Three identical pins under a robot's lid guide it home and set its height, and the front one is also what the lock holds; 600 a year, exposed to rain. Measured down from the underside of the lid's 2 mm floor, where an M3 × 6 screw comes through from above, the fixed ledge lies from 4 to 7 mm with an 11.4 mm hole, and a sprung claw from 7.2 to 10.2, its edge closing to 2.6 mm from the pin's axis. Pushing the lid shut must drive the claw aside, and a pull on the locked lid can reach 100 N.

Guide, seat and catch all lie on one axis, so a single turned piece does the work. Stainless 303 cuts freely and needs no coating that the claw would wear off.

A 13 mm shoulder, 4 mm high, lands on the ledge and sets the lid's height. The 10 mm shank has 0.7 mm of play in the hole. An 8 mm long cone narrows to 3 mm: it finds the hole from 4 mm off, and wedges the claw open.

The neck is 5 mm across, so the claw's edge just clears it, and runs from 6.7 to 10.7 mm down, which gives the claw 0.5 mm above and below. The M3 thread is 5 mm deep and its full bore stops at 6.5, so only the drill's point enters the neck, by 0.55 mm. The claw holds the pin on one side, so 100 N pulls about 3.6 mm off the axis: with the bending it makes some 35 MPa in the neck, and 303 yields at about 200.

CAD program (CadQuery, mm):

```python
"""Lid pin. Tapered pin that locates the lid; its shoulder is the hard seat when the lid is pushed down, and the front one's cone pushes the claw aside until it snaps into the neck."""

import cadquery as cq

PITCH = {3: 0.5, 4: 0.7, 6: 1, 12: 1.75}
THICK = 3
TUB_TOP = 507
LEDGE_Z = TUB_TOP
LEDGE_UNDER = LEDGE_Z - THICK
LID_Z = 511
PIN_D = 10
PIN_SEAT_D = 13
PIN_NECK_D = 5
PIN_NECK_L = 4
PIN_L = 20
PIN_TIP = (3, 8)
PIN_THREAD = 5
CLAW_PLAY = 0.2
LATCH_PLAY = 0.5
CLAW_Z = LEDGE_UNDER - CLAW_PLAY - THICK
PIN_NECK_Z = LID_Z - CLAW_Z + LATCH_PLAY - PIN_NECK_L


def half_section(outline):
    """The half section of a round piece about z, from corners (diameter, height)."""
    return cq.Workplane("XZ").polyline([(d / 2, z) for d, z in outline]).close()


def tapped_hole(body, size, thread):
    """Blind thread in the middle of the top, drilled three pitches deeper."""
    return (
        body.faces(">Z").workplane(origin=(0, 0, 0)).hole(size, thread)
        .faces(">Z").workplane(origin=(0, 0, 0)).hole(size - PITCH[size], thread + 3 * PITCH[size])
    )


seat, neck = LEDGE_Z - LID_Z, -PIN_NECK_Z
pin = half_section([(0, 0), (PIN_SEAT_D, 0), (PIN_SEAT_D, seat), (PIN_D, seat), (PIN_D, neck), (PIN_NECK_D, neck), (PIN_NECK_D, neck - PIN_NECK_L), (PIN_D, neck - PIN_NECK_L),
                    (PIN_D, PIN_TIP[1] - PIN_L), (PIN_TIP[0], -PIN_L), (0, -PIN_L)]).revolve(360, (0, 0, 0), (0, 1, 0))

result = tapped_hole(pin, 3, PIN_THREAD)
```
